Half of a hollow mast is wanted, the rear half, for a toy rover's solar panel; the mast turns 90° each way in the roof and hides two 0.6 mm leads, laid in before the front half closes it. With heights from the roof's seat, that seat is a 9.3 mm recess over a 7.0 mm bore that ends at -3.15, with a track round 204°, centred toward the tail, for a stop, down to -1.5; two prongs, 2.7 mm either side of the axis, slide in from the front between -5.1 and -3.6 to hold the mast down against a 7 N pull, and the sprung pips under them must run on a face at -5.2 without crossing a seam. The front half brings 1.5 mm pegs, 2.0 mm long, at 3.0 and 8.6, and the panel's tray needs a 9.0 mm ball centred at 21.6 on a neck of 5.8 mm; 100,000 a year.

The leads must be laid in, so the mast is split lengthwise, and this half is an ABS shell with walls of about 1 mm. Below the bearing it becomes a closed ring, formed by a pin from below. The prongs then run over no seam, whichever way the mast is turned.

The foot has a 5.2 mm groove over a flange 6.8 mm in diameter and 1.0 mm thick, small enough to pass the 7.0 mm bore. A pull of 7 N passes from the closed ring into the rear half alone, 6.6 mm² at the groove's top, with its centre 1.4 mm behind the axis. That makes 1.1 MPa of tension and 4.1 MPa of bending, about 5 MPa together, where ABS yields near 40 MPa. The edge where the leads leave is rounded, so it doesn't chafe them.

Under the 9.1 mm shoulder a key, 1.3 mm high, runs in the track. The mould opens fore and aft, and radial sides would spread toward the rear by 0.2 mm each and lock in it. The key's sides therefore run straight back, 1.45 mm apart at the root and with 1° of draft. They meet the track's ends at the bore's edge, where the key spans 24°, and 204° less 24° gives the 180° of swing.

Two 3.4 mm bosses with ribbed sockets take the front half's pegs. They leave about 1.8 mm on either side, where the leads pass. Half the ball and half the neck complete the top.

CAD program (CadQuery, mm):

```python
"""Mast rear. The z axis is the mast's axis, and x runs toward the tail. Heights are from the ground, so the roof's seat is z = 27."""

from math import atan2, cos, radians, sin, tan
import cadquery as cq

WALL = 1.0
THIN = 1.0  # ribs and bosses
DRAFT = 1.0
LEAD_IN = 0.3
CRUSH, RIB_ROOM = 0.15, 0.1  # a peg's interference on the ribs of its socket and its play between them, on the diameter
RIB_LAND = 0.05  # taken off a rib's crest. A rib yields at about 9 N a millimetre, which keeps the boss under 20 MPa
MAST_SEAT = 27
MAST_D = 9.1
MAST_NECK_D = 5.8
MAST_SHOULDER, MAST_THROAT = 38, 41.6
MAST_BORE, MAST_PLAY, SEAT_UNDER = 7, 0.2, 23.85  # bearing in the roof
MAST_SPIGOT_D = MAST_BORE - MAST_PLAY
MAST_FOOT, MAST_FLANGE, MAST_GROOVE_D = 20.8, 21.8, 5.2  # underside and top of the flange, and the groove above it
MAST_PEGS, MAST_PEG_D, MAST_BOSS_D = (30, 35.6), 1.5, 3.4
KEY_WIDTH = 1.45  # at the root. The key spans 24° at the bore's edge, where it meets the track's ends
KEY_HEIGHT = 1.3
BALL_Z = 48.6
BALL_D = 9
COLLAR_Z = 45.2


def turned(profile):
    """A profile (radius, height), revolved about an upright axis."""
    return cq.Workplane("XZ").polyline(profile).close().revolve(360, (0, 0, 0), (0, 1, 0))


def post(d, tip, root, draft=DRAFT):
    """A round post with diameter d at its tip, which widens toward its root."""
    return turned([(0, tip), (d / 2, tip), (d / 2 + abs(root - tip) * tan(radians(draft)), root), (0, root)])


def bore(d, depth, lead=0.2):
    """A straight hole with a lead-in."""
    return turned([(0, 0), (d / 2 + lead, 0), (d / 2, lead), (d / 2, depth), (0, depth)])


def rib(crest, depth):
    """A crush rib with its crest at that radius and its root toward +x. It rises from the mouth of its hole."""
    sections = []
    for z, back in ((0, LEAD_IN), (2 * LEAD_IN, 0), (depth, 0)):
        y = (1 - back) * tan(radians(30))
        sections.append(cq.Wire.makePolygon([cq.Vector(crest + back, 0, z), cq.Vector(crest + 1, -y, z), cq.Vector(crest + 1, y, z)], close=True))
    return cq.Workplane(obj=cq.Solid.makeLoft(sections, True))


def socket(d, depth):
    """A hole for a round peg of that diameter. Three crush ribs take up the scatter of the sizes, so the boss doesn't split."""
    hole = bore(d + RIB_ROOM, depth)
    crush_rib = rib((d - CRUSH) / 2 - RIB_LAND, depth)
    for angle in (0, 120, 240):
        hole = hole.cut(crush_rib.rotate((0, 0, 0), (0, 0, 1), angle))
    return hole.union(post(d - CRUSH, depth, 0, 0))  # the ribs' lands lie on one diameter, which a plug gauge checks


def at_pegs(shape):
    """Lays a shape that was built along z along x, at each peg."""
    return (
        cq.Workplane("YZ")
        .pushPoints([(0, z) for z in MAST_PEGS])
        .eachpoint(lambda loc: shape.val().moved(loc), useLocalCoordinates=True)
    )


def mast_shell():
    """The whole mast about its own axis: flange, groove, spigot, bottle, neck and hollow ball."""
    radius, neck, spigot, groove = BALL_D / 2, MAST_NECK_D / 2, MAST_SPIGOT_D / 2, MAST_GROOVE_D / 2
    slope = atan2(MAST_D / 2 - neck, MAST_THROAT - MAST_SHOULDER)
    reach = 3 * tan(slope / 2)  # from a corner to the ends of its rounding, which has a radius of 3
    across, along = reach * sin(slope), reach * cos(slope)
    outside = (
        cq.Workplane("XZ")
        .polyline([
            (0, MAST_FOOT), (spigot - LEAD_IN, MAST_FOOT), (spigot, MAST_FOOT + LEAD_IN), (spigot, MAST_FLANGE), (groove, MAST_FLANGE), (groove, SEAT_UNDER),
            (spigot - LEAD_IN, SEAT_UNDER), (spigot, SEAT_UNDER + LEAD_IN), (spigot, MAST_SEAT), (MAST_D / 2, MAST_SEAT),
        ])
        .lineTo(MAST_D / 2, MAST_SHOULDER - reach)
        .tangentArcPoint((MAST_D / 2 - across, MAST_SHOULDER + along), relative=False)
        .lineTo(neck + across, MAST_THROAT - along)
        .tangentArcPoint((neck, MAST_THROAT + reach), relative=False)
        .lineTo(neck, BALL_Z)
        .lineTo(0, BALL_Z)
        .close()
        .revolve(360, (0, 0, 0), (0, 1, 0))
    )
    body = MAST_D / 2 - WALL
    inside = turned([
        (0, MAST_FOOT), (groove - WALL, MAST_FOOT), (groove - WALL, SEAT_UNDER + 0.4), (spigot - WALL, SEAT_UNDER + 1.2), (spigot - WALL, MAST_SEAT + 0.6), (body, MAST_SEAT + 1.6),
        (body, MAST_SHOULDER - 0.3), (neck - WALL, MAST_THROAT - 0.3), (neck - WALL, BALL_Z + radius), (0, BALL_Z + radius),
    ])
    ball = cq.Workplane(origin=(0, 0, BALL_Z))
    return (
        outside
        .union(ball.sphere(radius))
        .cut(ball.sphere(radius - WALL))
        .cut(inside)
        .faces("<Z")
        .edges(cq.selectors.RadiusNthSelector(0))
        .fillet(0.7)  # where the leads leave
    )


def on_outer_seam(edge):
    """Whether an edge is on the outside of the seam, between the seat and the collar."""
    c = edge.Center()
    return (
        abs(c.x) < 1e-6
        and MAST_SEAT + 2 < c.z < COLLAR_Z - 2
        and abs(c.y) > (MAST_D / 2 - 0.5 if c.z < MAST_SHOULDER else MAST_NECK_D / 2 - 0.1)
    )


# the foot stays a closed ring on the rear shell, so the prongs run over no seam
front = cq.Workplane(origin=(-MAST_D, 0, SEAT_UNDER)).box(MAST_D, 2 * MAST_D, 40, centered=(False, True, False))
half = mast_shell().cut(front).edges().filter(on_outer_seam).chamfer(0.12)

# two bosses across the bore, with the sockets for the pegs
half = half.union(at_pegs(post(MAST_BOSS_D, 0, MAST_D / 2 - WALL / 2)))
half = half.cut(at_pegs(socket(MAST_PEG_D, 2.4)))

# the key that ends the swivel. It narrows toward the rear, so it leaves the mould
ends = (MAST_SPIGOT_D - THIN) / 2, MAST_D / 2 - MAST_PLAY
flank = [(x, KEY_WIDTH / 2 - (x - MAST_SPIGOT_D / 2) * tan(radians(DRAFT))) for x in ends]
key = (
    cq.Workplane(origin=(0, 0, MAST_SEAT - KEY_HEIGHT))
    .polyline(flank + [(x, -y) for x, y in reversed(flank)])
    .close()
    .extrude(KEY_HEIGHT)
)

result = half.union(key)
```
